In our rack battery pack each battery lies on its side, and its base end needs a stop on three sides. It must drop in from above without force, even when it is 1 mm over size.

Datum: on the tray floor, below the middle of the battery's base. The battery is 151 mm wide, 65 mm high and runs 94 mm inwards; its underside is 7 mm above the floor. Two floor ribs, 4 mm high and 24 mm wide at the foot, cross under it, centred 11 and 83 mm inwards. The floor has locating pegs, 4 mm across and 0.7 high, 47 mm inwards and 67.75 mm to each side. There is 18 mm of free floor outside the base and at least 4 mm past each side, up to a cable tie.

In a 10 g shock the battery pushes outwards or sideways with 250 N. The part stays in the steel tray for good, and a loose piece near battery terminals is not acceptable. We need 8,000 a year.

A stop that may never come loose is best welded to the floor, so I use 3 mm DC01 steel. At 8,000 a year a compound die pays for the blank; the folds are made on a brake.

The fence is a wall 24 mm high with two wings 72 mm long. They leave 152.5 mm between them, and the wall stands 0.75 mm off the base, so an oversize battery still drops in. The wall overlaps the battery by 17 mm. With 250 N at its top edge it sees 250 x 24 / (150 x 3²/6) = 27 MPa.

The wings start 6 mm above the floor and pass over the ribs. Each comes down once, between the ribs, to a foot 40 mm long. These feet turn inwards under the battery, where a welding electrode still reaches them, and have 4.5 mm holes for the pegs. The wall's own foot turns outwards. The fence is coated with the tray. The sideways push sets the sheet and the length of the wings' feet: with 250 N at its top edge a wing sees 250 x 24 / (40 x 3²/6) = 100 MPa above its foot, and DC01 may yield at 140 MPa. In 1.5 mm sheet, on a foot 28 mm long, it would see 250 x 24 / (28 x 1.5²/6) = 571 MPa. The wings reach 0.75 + 3 = 3.75 mm past the battery's sides, which leaves 0.25 mm to the cable tie. The sideways push on its wings is to be tested.

CAD program (CadQuery, mm):

```python
"""Battery fence. Its origin is on the floor at the wall's inner face, 0.75 mm outside the brief's datum; y runs inwards."""

import cadquery as cq

MEDIUM = 3  # sheet thickness; the sideways push on a wing needs it
R = 1.5  # inside bend radius, half the sheet's thickness; folded tighter, DC01 may crack
CORNER_R = 3  # free corners
BATTERY_L = 151
BATTERY_H = 94
PLAY = 0.75  # on each side: a battery drops freely into its pocket, also when it is 1 mm over size
FENCE_H, FENCE_FOOT, WING_L, WING_LOW = 24, 16.5, 72, 6
WING_FOOT_L, WING_FOOT_Y = 40, PLAY + BATTERY_H / 2  # each wing is welded down under the battery, between two ribs
PEG_HOLE = 4.5
PEG_OUT = 11.5  # from a wing's outer face to the floor's peg
FENCE_IN = BATTERY_L + 2 * PLAY
WING_PEG_X = FENCE_IN / 2 + MEDIUM - PEG_OUT
SIDES = (-1, 1)


def folded(plane, length):
    """Upright sheet with a foot, bent at the origin of the plane."""
    outer = R + MEDIUM
    return (
        plane.moveTo(-FENCE_FOOT, 0)
        .lineTo(-outer, 0)
        .tangentArcPoint((0, outer), relative=False)
        .lineTo(0, FENCE_H)
        .lineTo(-MEDIUM, FENCE_H)
        .lineTo(-MEDIUM, outer)
        .tangentArcPoint((-outer, MEDIUM), relative=False)
        .lineTo(-FENCE_FOOT, MEDIUM)
        .close()
        .extrude(length / 2, both=True)
    )


wing = FENCE_IN / 2 + MEDIUM
back = folded(cq.Workplane("YZ"), FENCE_IN - 2 * R).edges("|Z and <Y").fillet(CORNER_R)

# the wings pass over the ribs
pocket = (
    cq.Workplane("XY", origin=(0, 0, WING_LOW))
    .box(FENCE_IN, WING_L, FENCE_H - WING_LOW, centered=(True, False, False))
    .edges("|Z and <Y")
    .fillet(R)
)
wings = (
    cq.Workplane("XY", origin=(0, -MEDIUM, WING_LOW))
    .box(2 * wing, WING_L + MEDIUM, FENCE_H - WING_LOW, centered=(True, False, False))
    .edges("|Z and <Y")
    .fillet(R + MEDIUM)
    .cut(pocket)
    .edges("|X and >Y")
    .fillet(CORNER_R)
)

wing_foot = (
    folded(cq.Workplane("XZ", origin=(wing, WING_FOOT_Y, 0)), WING_FOOT_L)
    .edges("|Z and <X")
    .fillet(CORNER_R)
)
peg_holes = (
    cq.Workplane("XY")
    .pushPoints([(i * WING_PEG_X, WING_FOOT_Y) for i in SIDES])
    .circle(PEG_HOLE / 2)
    .extrude(MEDIUM)
)

result = (
    back.union(wings)
    .union(wing_foot)
    .union(wing_foot.mirror("YZ", (0, 0, 0)))
    .cut(peg_holes)
)
```
